A vertical gas tube inside a clean carrier needs its top end closed and steadied. Take the tube's axis and its top end as datum. The tube is 12 mm across outside. The wall behind it is 16 mm from the axis; from it a round peg, 4 mm across, reaches 7 mm toward the tube, 3 mm below the tube's top. The roof is 4.9 mm above the tube's end, and glass panels begin 15.5 mm in front of the axis.

This part goes onto the peg first, from the front. The tube is then pushed up into it from below, and must pull out again for service without tools. Gas pressure is about 1 kPa. Nothing may rattle or shed particles. It sees nitrogen, deionised water and drying at 70 °C. Yearly need: 6,000.

Closing, gripping and damping in one piece, with no tools, calls for rubber. FKM stands washing and hot drying and is clean; it is compression moulded, parted at the mouth, with a side pin for the peg's hole.

The cap is a cup 16 mm across and 10 high. Its bore is 11.4 mm on the 12 mm tube, so it grips with 0.3 mm a side over 8 mm of length. A 2 mm roof closes the tube and stays clear of the carrier's roof.

An arm 8 mm wide reaches back to the wall, 16 mm from the axis. The hole in it is 3.4 mm across for the 4 mm peg, the same 0.3 mm a side, and 7.5 deep, so the peg does not bottom. Between this hole and the tube's bore 2.8 mm of rubber remains.

The model, in CadQuery:

```python
"""Diffuser cap. Shuts the tube's top, and steadies it on a peg of the back wall.
The origin lies on the tube's axis, level with the peg and 3 mm below the tube's top end; +x points to the wall, +z up."""

import cadquery as cq

PLAY = 0.3
WALL = 4
LUG_X = 186
INLETS = [(166, 85), (166, -85)]
TUBE_D = 12
TUBE_Z = (24.5, 301)
CAP_Z = 298
CAP_H = 10

reach = LUG_X - WALL - INLETS[0][0]
bore = (
    cq.Workplane("XY")
    .workplane(offset=TUBE_Z[1] - CAP_Z)
    .circle(TUBE_D / 2 - PLAY)
    .extrude(-CAP_H)
)
peg_hole = cq.Workplane("YZ").workplane(offset=reach).circle(2 - PLAY).extrude(-7.5)

cap = (
    cq.Workplane("XY")
    .cylinder(CAP_H, TUBE_D / 2 + 2)
    .box(reach, 8, CAP_H, centered=(False, True, True))
    .cut(bore)
    .cut(peg_hole)
)

result = cap
```
